In a screw jack that raises a 40 mm pin by 60 mm, the nut runs on a steel Tr16 x 4 screw, pushes the pin with 2.4 kN (3.6 at peak) and ends the travel both ways. Taking the pin's foot as datum, the pin has a 24 mm bore 29 mm deep and four M4 threads on a 32 mm circle; the lower stop is a bearing ring of 17 by 21 mm, 19 mm below the foot, and the upper one a ledge with a 41 mm hole, which the nut meets from below at the level of the foot. The nut moves in a 44 mm bore, and 5 mm below the foot it must hold an M5 shoulder screw, seated 20.5 mm from the axis, that slides in a slot and stops the turning; 60 nuts a year, greased, indoors.

Steel on steel would gall at this slow, loaded sliding, so the nut is phosphor bronze, turned, with bore, register and thread cut in one chucking.

The thread sits in a 28 mm body inside the pin, where it costs no height. Cones of 45° at both mouths stop the thread from ending in a feather edge and leave 22.5 mm of full thread. That is 5.6 turns, each π × 14 × 2 = 88 mm², so 2.4 kN presses with about 5 MPa. Below the body the bore opens to 17.5 mm and clears the screw.

A 43.4 mm flange, 10 mm thick, takes the four M4 screws and lands under the ledge. A 21 mm boss reaches 9 mm down to the bearing ring. The body is 23.8 mm in the pin's 24, so the nut can find its place on the screw before it is tightened. A flat on the flange, tapped M5, seats the shoulder screw.

The part in FreeCAD (millimetres):

```python
"""Lead nut. z points up from the underside of the flange, which lies 10 mm below the pin's foot."""

import math
import FreeCAD as App
import Part
from FreeCAD import Vector

CHAMFER = 0.5
CLEAR = {3: 3.4, 4: 4.5, 5: 5.5, 6: 6.6, 8: 9}  # ISO 273 medium


def sin(angle):
    return math.sin(math.radians(angle))


def cos(angle):
    return math.cos(math.radians(angle))


def tan(angle):
    return math.tan(math.radians(angle))


def circle_of(diameter, count, first=45):
    return [(diameter / 2 * cos(first + k * 360 / count), diameter / 2 * sin(first + k * 360 / count)) for k in range(count)]


FLOOR_Z = 24
PAN_T = 4
PAN_TOP = FLOOR_Z + PAN_T
CASE_H = 34
NECK_BEARING = (17, 30, 7)
LEAD = 4
NUT_BORE = 12
NUT_ROOT_D = 16.5
GROOVE_TIP = 1.4
FLANK = 15
THREAD_Z = 84
NUT_BOSS, NUT_FLANGE, NUT_BODY, NUT_FLAT, NUT_ROOM_D, NUT_SCREWS = (21, 9), (43.4, 10), (24, 28), 20.5, 17.5, circle_of(32, 4)
NUT_REGISTER = NUT_BODY[0] - 0.2  # the nut finds its place on the screw before it is tightened
NUT_SINK = (NUT_ROOM_D - NUT_BORE) / 2
LID_Z = PAN_TOP + CASE_H
NUT_Z = LID_Z + NECK_BEARING[2] + NUT_BOSS[1]  # down, the nut's boss lands on the neck bearing's inner ring
GUIDE_Z = NUT_Z + NUT_FLANGE[1] / 2


def half_section(*points):
    """Half the section of a round piece, from (diameter, z)."""
    corners = [Vector(d / 2, 0, z) for d, z in points]
    return Part.Face(Part.makePolygon(corners + corners[:1]))


def thread_groove(root_d, open_d, z, turns):
    """The turns of a right-hand trapezoidal groove, from height z at +x."""
    wide = GROOVE_TIP / 2 + abs(open_d - root_d) / 2 * tan(FLANK)
    section = half_section((root_d, z - GROOVE_TIP / 2), (open_d, z - wide), (open_d, z + wide), (root_d, z + GROOVE_TIP / 2))
    helix = Part.makeLongHelix(LEAD, turns * LEAD, root_d / 2, 0)
    helix.translate(Vector(0, 0, z))
    return Part.Wire(helix).makePipeShell([section.OuterWire], True, True)


tall = NUT_FLANGE[1] + NUT_BODY[1]
nut = half_section(
    (NUT_ROOM_D, -NUT_BOSS[1]),
    (NUT_BOSS[0], -NUT_BOSS[1]),
    (NUT_BOSS[0], 0),
    (NUT_FLANGE[0] - 2 * CHAMFER, 0),
    (NUT_FLANGE[0], CHAMFER),
    (NUT_FLANGE[0], NUT_FLANGE[1]),
    (NUT_REGISTER, NUT_FLANGE[1]),
    (NUT_REGISTER, tall - CHAMFER),
    (NUT_REGISTER - 2 * CHAMFER, tall),
    # both mouths of the thread
    (NUT_ROOM_D, tall),
    (NUT_BORE, tall - NUT_SINK),
    (NUT_BORE, NUT_FLANGE[1] + NUT_SINK),
    (NUT_ROOM_D, NUT_FLANGE[1]),
).revolve(Vector(0, 0, 0), Vector(0, 0, 1), 360)
nut.rotate(Vector(0, 0, 0), Vector(0, 0, 1), 180)  # seam on -x, away from the start of the thread
for x, y in NUT_SCREWS:
    nut = nut.cut(Part.makeCylinder(CLEAR[4] / 2, NUT_FLANGE[1] + 2, Vector(x, y, -1)))
# flat and thread for the guide screw
nut = nut.cut(Part.makeBox(NUT_FLANGE[0], 2, tall, Vector(-NUT_FLANGE[0] / 2, -NUT_FLAT - 2, -tall / 2)))
nut = nut.cut(Part.makeCylinder(5 / 2, NUT_FLAT - 5, Vector(0, -NUT_FLAT, GUIDE_Z - NUT_Z), Vector(0, 1, 0)))
nut = nut.cut(thread_groove(NUT_ROOT_D, NUT_BORE - 0.6, THREAD_Z - NUT_Z, NUT_BODY[1] // LEAD + 2))

result = nut
Part.show(result)
```
